Air at 6 to 8 bar enters a milling machine through one 6 mm tube and has to reach a pressure switch and two valves, one for the spindle's cooling air at 50 l/min and one for its tool release, each with a 4 mm tube leading on. The distributor sits on an upright pad 82 mm wide and 42 mm high with two M4 threads 70 mm apart on its level centre line, between ribs 100 mm apart, and the machine's slide passes 26 mm below that line. All tubes arrive from above in M5 fittings, the switch has an M5 stud, and each valve is 15 mm wide, with M3 screws 30 mm apart and its inlet and outlet 7 and 4 mm to either side of its middle; 30 a year, in dry air.

One block replaces a string of tees. I mill it from 6061-T6 bar, 80 × 40 × 25 mm, and drill every air way straight, since there is no reason to cast 30 a year.

A 5 mm gallery runs 62 mm in from one end, just past the farther valve's inlet, and an M6 plug closes it. At 8 bar, the plug's 10 mm sealing ring sees at most 0.8 × 78.5 = 63 N. The supply port's bore crosses into the gallery and passes under the switch, which therefore reads the incoming pressure.

The valves stand 18 mm apart, 3 mm clear of each other. Each takes air from the gallery through a 2.4 mm hole and returns it through another into its own outlet. The outlet bores stop about 5.5 mm short of the gallery, so a shut valve really separates them.

All three tube ports are in the top face. The mounting screws go through the full 25 mm at the two ends.

CAD program (CadQuery, mm):

```python
"""Air manifold. The supply bore feeds the pressure switch and the gallery, and the gallery feeds both valves; each valve returns into its own outlet.
Drawn lying on its back: the origin lies on the pad, midway between the mounting screws, z points out of the pad and x upward.
So TOP is the front face, with the valves, and SIDE is the top face, with the tube ports."""

import cadquery as cq

PITCH = {2.5: 0.45, 3: 0.5, 4: 0.7, 5: 0.8, 6: 1, 8: 1.25, 10: 1.5}
CLEAR = {2.5: 2.9, 3: 3.4, 4: 4.5, 5: 5.5, 6: 6.6, 8: 9}


def drill(body, face, at, d, depth):
    return body.copyWorkplane(face).pushPoints(at).hole(d, depth)


def blind(body, face, at, d, depth):
    """A hole that ends in the drill's point."""
    tool = (
        cq.Workplane("XZ")
        .polyline([(0, 0), (d / 2, 0), (d / 2, -depth), (0, -depth - 0.3 * d)])
        .close()
        .revolve(360, (0, 0, 0), (0, 1, 0))
        .val()
    )
    return body.copyWorkplane(face).pushPoints(at).cutEach(lambda loc: tool.moved(loc), True)


def tap(body, face, at, d, depth):
    """A blind thread, its core hole two pitches deeper."""
    body = drill(body, face, at, d, depth)
    return drill(body, face, at, d - PITCH[d], depth + 2 * PITCH[d])


MANIFOLD_H = 25
GALLERY_Z = 10
TOP = cq.Workplane("XY", origin=(0, 0, MANIFOLD_H))
SIDE = cq.Workplane("YZ", origin=(20, 0, GALLERY_Z))
GALLERY = cq.Workplane("ZX", origin=(-7, 40, GALLERY_Z))
MANIFOLD_BOLTS = [(0, -35), (0, 35)]
VALVES, PRESSURE_PORT = (-2, -20), (0, 20)
VALVE_HOLES = [(x, y) for y in VALVES for x in (-15, 15)]
VALVE_PORTS = [(x, y) for y in VALVES for x in (-7, 4)]  # inlet and outlet
MANIFOLD_PORTS = [(20, 0), (-2, 0), (-20, 0)]  # supply, purge, collet

manifold = cq.Workplane("XY").box(40, 80, MANIFOLD_H, centered=(True, True, False))
manifold = drill(manifold, TOP, MANIFOLD_BOLTS, CLEAR[4], MANIFOLD_H)
manifold = blind(manifold, GALLERY, [(0, 0)], 5, 62)
manifold = drill(manifold, GALLERY, [(0, 0)], 6, 8)  # M6, for its plug
manifold = tap(manifold, SIDE, MANIFOLD_PORTS, 5, 6)
manifold = tap(manifold, TOP, [PRESSURE_PORT], 5, 6)
manifold = drill(manifold, SIDE, MANIFOLD_PORTS[:1], 3.3, 27)
manifold = blind(manifold, SIDE, MANIFOLD_PORTS[1:], 3.3, 18)
manifold = drill(manifold, TOP, VALVE_PORTS + [PRESSURE_PORT], 2.4, MANIFOLD_H - GALLERY_Z)
manifold = tap(manifold, TOP, VALVE_HOLES, 3, 6)

result = manifold
```
